- What it does: carries one leg of a steel valve bench on a concrete floor and anchors it.
- The leg is a square tube, 60 × 60 × 4 mm, joined on top. Datum: the leg's centre.
- The bench's outline is 42 mm from that centre on the end side and on one long side. Nothing may stick out past it, or people will trip.
- Which long side that is changes from corner to corner. The same piece should fit all four.
- Anchor: one M12 per leg. At the rear legs a rail runs 120 mm above the floor, over the inward side.
- Load: 150 kg per leg, and side pushes on the bench.
- 20 a year.

A bare tube end would put 150 kg on thin 4 mm edges and has nowhere for an anchor. A flat plate solves both, laser-cut from 7.94 mm S235 and welded under the leg.

It reaches 40 mm from the leg's centre on three sides, which keeps it 2 mm inside the bench's outline and leaves 10 mm round the tube for the weld. On the fourth side it runs inward under the bench to 80 mm and carries the anchor hole there, out of the way of feet. Being symmetrical about that direction, one plate fits every corner when it is turned round.

The 13.5 mm hole is 60 mm from the leg's centre, so 30 mm from the tube's face. An M12 nut and its spanner clear the leg, and 112 mm remains above the plate under the rear rail. That is room for the spanner, but not for a hammer drill or for driving an anchor in. So the rear holes are marked on the floor through the plates, then drilled and fitted with their anchors while the bench stands aside, and the bench is lowered over the studs. Corners are rounded to 8 mm.

The model, in build123d:

```python
"""Bench foot."""

from math import asin, atan2, cos, dist, sin, tau
from build123d import *

T8 = 7.94
BENCH_FOOT = 120


def tangent(a, b):
    """The line from circle a to circle b: its two ends and its heading."""
    heading = atan2(b[1] - a[1], b[0] - a[0]) - asin((b[2] - a[2]) / dist(a[:2], b[:2]))
    return *[on_circle(c, heading) for c in (a, b)], heading


def on_circle(circle, heading):
    return circle[0] + circle[2] * sin(heading), circle[1] - circle[2] * cos(heading)


def turn_at(circle, before, after):
    return (after - before) % tau if circle[2] > 0 else -((before - after) % tau)


def run_edges(circles, closed):
    lines = [tangent(a, b) for a, b in zip(circles, circles[1:] + circles[:closed])]
    found = [Edge.make_line(p, q) for p, q, _ in lines]
    for circle, (_, p, before), (q, _, after) in zip(circles[1:] + circles[:1], lines, lines[1:] + lines[:closed]):
        if dist(p, q) > 1e-6:
            found.append(Edge.make_three_point_arc(p, on_circle(circle, before + turn_at(circle, before, after) / 2), q))
    return found


def facing_up(wire):
    face = Face(wire)
    return face if face.normal_at().Z > 0 else -face


def outline(circles):
    return facing_up(Wire(run_edges(circles, True)))


CLEAR = {4: 4.5, 5: 5.5, 6: 6.6, 8: 9, 12: 13.5, 16: 18, 20: 22}
POINT = 0.3  # height of a drill's point, in diameters


def drillings(holes):
    """What these holes take away."""
    cuts = []
    for h in holes:
        r, depth = h.get("ream", h["d"]) / 2, h["depth"]
        side = [(r, -1), (r, depth)]
        if "thread" in h:
            side = [(h["thread"][0] / 2, -1), (h["thread"][0] / 2, h["deep"]), (r, h["deep"]), (r, depth)]
        if "countersink" in h:
            side = [(h["countersink"] / 2 + 1, -1), (r, h["countersink"] / 2 - r), (r, depth)]
        corners = [(0, -1), *side, (0, depth + (0 if h.get("flat") else 2 * POINT * r))]
        cut = Solid.revolve(Face(Wire.make_polygon([(x, 0, z) for x, z in corners])), 360, Axis.Z)
        cuts.append(cut.moved(Plane(h["at"], z_dir=h["along"]).location))
    return cuts


def rectangle(x0, y0, x1, y1, r=0):
    return outline([(x0 + r, y0 + r, r), (x1 - r, y0 + r, r), (x1 - r, y1 - r, r), (x0 + r, y1 - r, r)])


shape = rectangle(-BENCH_FOOT + 40, -40, 40, 40, 8)
thick = T8
cut = [(60 - BENCH_FOOT, 0, CLEAR[12])]
holes = ()

with BuildPart() as part:
    with BuildSketch():
        add(shape)
        for x, y, d in cut:
            with Locations((x, y)):
                Circle(d / 2, mode=Mode.SUBTRACT)
    extrude(amount=thick)
    if holes:
        add(drillings(holes), mode=Mode.SUBTRACT)

result = part.part
```
